The hub joins an outer rotor's magnet ring to its shaft and bearing. Distances run rearward from the hub's front end.

- Sun shaft: twelve teeth ground to 6.02 mm diameter, pressed in from 0 to 4.7 mm; 2.2 N m at the peak.
- Ball bearing 10 x 15 x 4 mm, pressed on from 4.7 mm.
- Steel yoke: 65.1 mm bore, 68.3 mm outside, its rear end at 2.7 mm.
- 28 magnets inside the yoke, 5.6 mm wide and 1.2 mm thick, ending at 0.7 mm. They must be evenly spaced.
- Encoder magnet, 6 x 2.5 mm, on the axis, its face at 8.4 mm.
- Parts in front that the hub must clear: a plate with a 12.4 mm bore, 30 mm outside, up to 2.4 mm; a cover and a tube within 48 mm up to 3.4 mm; coils within 60 mm up to 2.3 mm; the stator's core, 62 mm outside, up to 0.2 mm.
- Fixed parts behind: a boss of 18.4 mm from 5.3 mm; a wall from 7.1 mm.
- 2,440 rpm; low inertia matters. 10,000 a year.

The shape is a thin dished wheel with 28 magnet places. Die casting in A380 gives these without cutting; only nose, rim and tail are turned, and the bore is broached for the shaft's teeth.

A 12 mm nose runs in the plate's bore with 0.2 mm all round, as a gap seal. The web slopes back to a 1.8 mm disc whose front is at 4 mm, clear of cover and coils. Six windows leave spokes 5 to 5.5 mm wide and save inertia.

At the rim a 65.18 mm seat, 2 mm long, holds the yoke with 0.08 mm of interference against a shoulder. In front of it a comb reaches 2 mm between the magnets. Its gaps are 5.66 mm wide at the root, so the magnets space themselves while their glue sets.

Behind, an 11.3 mm collar stops the bearing on its 10.005 mm journal. The broached teeth give the shaft 4.7 mm of grip, ahead of that journal. A 6.1 mm pocket, 2.5 mm deep, takes the encoder magnet flush.

The model, in CadQuery:

```python
"""Rotor hub."""

import math
import cadquery as cq

EDGE = 0.3  # lead-in and edge break
SEAT_FIT = 0.005
CAST_R = 0.8  # inside corners of the die castings
ROTOR_BEARING = (10, 15, 4)  # 6700-ZZ
MODULE = 0.5
PRESSURE_ANGLE = 20
SUN_TEETH = 12
SUN_SHIFT = 0.4
STATOR_Z = 6.5
STATOR_D = 62
BOND = 0.05
POLES, AIR_GAP, MAGNET_T, MAGNET_W, MAGNET_L = 28, 0.3, 1.2, 5.6, 12
MAGNET_OVERHANG = 0.6  # past the front of the stack
YOKE_SEAT_L = 2
YOKE_FIT = 0.08
YOKE_BORE = STATOR_D + 2 * (AIR_GAP + MAGNET_T + BOND)
YOKE_Z = STATOR_Z - MAGNET_OVERHANG
HUB_Z, HUB_D, HUB_L, COLLAR_D, COLLAR_L = 17.2, 12, 8.4, 11.3, 0.4
WEB_AT, WEB_T, DISC_AT, DISC_T, DISC_D, DISC_EDGE = 2.8, 1.5, 4, 1.8, 66.8, 1  # from the hub's front
WEB_FRONT, WEB_BACK = (20, 32), (17, 30)  # diameters between which the web rises to the disc
RIM_AT, RIM_ID, HUB_DRAFT = YOKE_Z + MAGNET_L - HUB_Z, 62, 5.5
COMB_ID, COMB_OD, COMB_L, COMB_PLAY = 62.7, 65, 2, 0.06  # a tooth between each two magnets
SPOKES, SPOKE_W, WINDOW_ID, WINDOW_OD, WINDOW_CORNER = 6, 5.5, 35, 57, 2.8
SPLINE_D = 6
SPLINE_BORE = 5.3
SPLINE_L = WEB_AT + WEB_T + COLLAR_L
TARGET_D, TARGET_T = 6, 2.5  # the encoder's magnet
PLATE_DRAFT = 8


def tan(degrees):
    return math.tan(math.radians(degrees))


def polar(r, degrees):
    return r * math.cos(math.radians(degrees)), r * math.sin(math.radians(degrees))


def half_section(points):
    """A half section through (diameter, z) corners, to revolve about the axis."""
    return cq.Workplane("XZ").polyline([(d / 2, z) for d, z in points]).close()


def tooth_flanks(teeth, shift, inner_d, outer_d, thinning):
    """Points on the rising and the falling involute of each tooth; the first tooth points along +x."""
    involute = lambda a: math.tan(a) - a
    alpha = math.radians(PRESSURE_ANGLE)
    base = MODULE * teeth / 2 * math.cos(alpha)
    at_base = (math.pi / 2 + 2 * shift * math.tan(alpha) - thinning / MODULE) / teeth + involute(alpha)
    radii = [(inner_d + (outer_d - inner_d) * k / 4) / 2 for k in range(5)]
    flank = [(r, math.degrees(at_base - involute(math.acos(min(base / r, 1))))) for r in radii]
    return [[polar(r, 360 * k / teeth + side * half) for r, half in flank[::-side]] for k in range(teeth) for side in (-1, 1)]


def toothed(flanks):
    """The outline of a gear or spline: its flanks, joined by tip and root arcs."""
    outline = cq.Workplane("XY").moveTo(*flanks[0][0])
    for flank, following in zip(flanks, flanks[1:] + flanks[:1]):
        start, end = flank[-1], following[0]
        x, y = start[0] + end[0], start[1] + end[1]
        scale = math.hypot(*end) / math.hypot(x, y)
        outline = outline.spline(flank[1:], includeCurrent=True).threePointArc((x * scale, y * scale), end)
    return outline.close()


SPLINE_FLANKS = tooth_flanks(SUN_TEETH, SUN_SHIFT, SPLINE_BORE, SPLINE_D, 0)


def hub_window():
    """The window on +x between two spokes."""
    inner, outer = WINDOW_ID / 2, WINDOW_OD / 2
    inner_half, outer_half = [180 / SPOKES - math.degrees(math.asin(SPOKE_W / 2 / r)) for r in (inner, outer)]
    return (
        cq.Sketch()
        .segment(polar(inner, -inner_half), polar(outer, -outer_half))
        .arc(polar(outer, -outer_half), (outer, 0), polar(outer, outer_half))
        .segment(polar(outer, outer_half), polar(inner, inner_half))
        .arc(polar(inner, inner_half), (inner, 0), polar(inner, -inner_half))
        .assemble()
        .vertices()
        .fillet(WINDOW_CORNER)
    )


def hub_as_cast(nose, rim, tail):
    """The rotor hub's web, disc, windows and comb, which stay as cast, between the given outlines of its turned parts."""
    lean, web_back = 2 * tan(HUB_DRAFT), WEB_AT + WEB_T
    corner = (RIM_ID - lean * (DISC_AT - RIM_AT), DISC_AT)
    front = [(WEB_FRONT[0], WEB_AT), (WEB_FRONT[1], DISC_AT), corner, (RIM_ID, RIM_AT), (COMB_ID, RIM_AT),
             (COMB_ID + lean * COMB_L / 2, RIM_AT - COMB_L)]
    back = [(WEB_BACK[1], DISC_AT + DISC_T), (WEB_BACK[0], web_back)]
    hub = half_section([*nose, *front, *rim, *back, *tail]).revolve(360, (0, 0, 0), (0, 1, 0))
    hub = hub.edges("%CIRCLE").filter(lambda e: abs(2 * e.radius() - corner[0]) < 1e-6).fillet(CAST_R)

    window = (
        cq.Workplane("XY", origin=(0, 0, DISC_AT))
        .placeSketch(hub_window())
        .extrude(DISC_T, taper=-PLATE_DRAFT)
    )
    for k in range(SPOKES):
        hub = hub.cut(window.rotate((0, 0, 0), (0, 0, 1), 360 * k / SPOKES))

    magnets = (  # the magnets' places in the comb
        cq.Workplane("XY", origin=(0, 0, RIM_AT - COMB_L))
        .polarArray(YOKE_BORE / 2, 0, 360, POLES)
        .rect(YOKE_BORE - RIM_ID + lean * COMB_L, MAGNET_W + COMB_PLAY + lean * COMB_L)
        .extrude(COMB_L, taper=HUB_DRAFT)
    )
    return hub.cut(magnets)


journal, seat, web_back = ROTOR_BEARING[0] + SEAT_FIT, YOKE_BORE + YOKE_FIT, WEB_AT + WEB_T
shoulder, back = RIM_AT + YOKE_SEAT_L, DISC_AT + DISC_T
hub = hub_as_cast(
    nose=[(0, 0), (HUB_D - 2 * EDGE, 0), (HUB_D, EDGE), (HUB_D, WEB_AT)],
    rim=[(COMB_OD, RIM_AT - COMB_L), (COMB_OD, RIM_AT), (seat, RIM_AT + EDGE), (seat, shoulder), (DISC_D, shoulder),
         (DISC_D, back - DISC_EDGE), (DISC_D - 2 * DISC_EDGE, back)],
    tail=[(COLLAR_D, web_back), (COLLAR_D, SPLINE_L), (journal, SPLINE_L), (journal, HUB_L - EDGE), (journal - 2 * EDGE, HUB_L), (0, HUB_L)])
hub = (
    hub.faces(">Z")
    .workplane(origin=(0, 0, HUB_L))
    .cskHole(TARGET_D + 2 * BOND, TARGET_D + 2 * (BOND + EDGE), 90, depth=TARGET_T)
)
hub = hub.cut(toothed(SPLINE_FLANKS).extrude(HUB_L))

result = hub
```
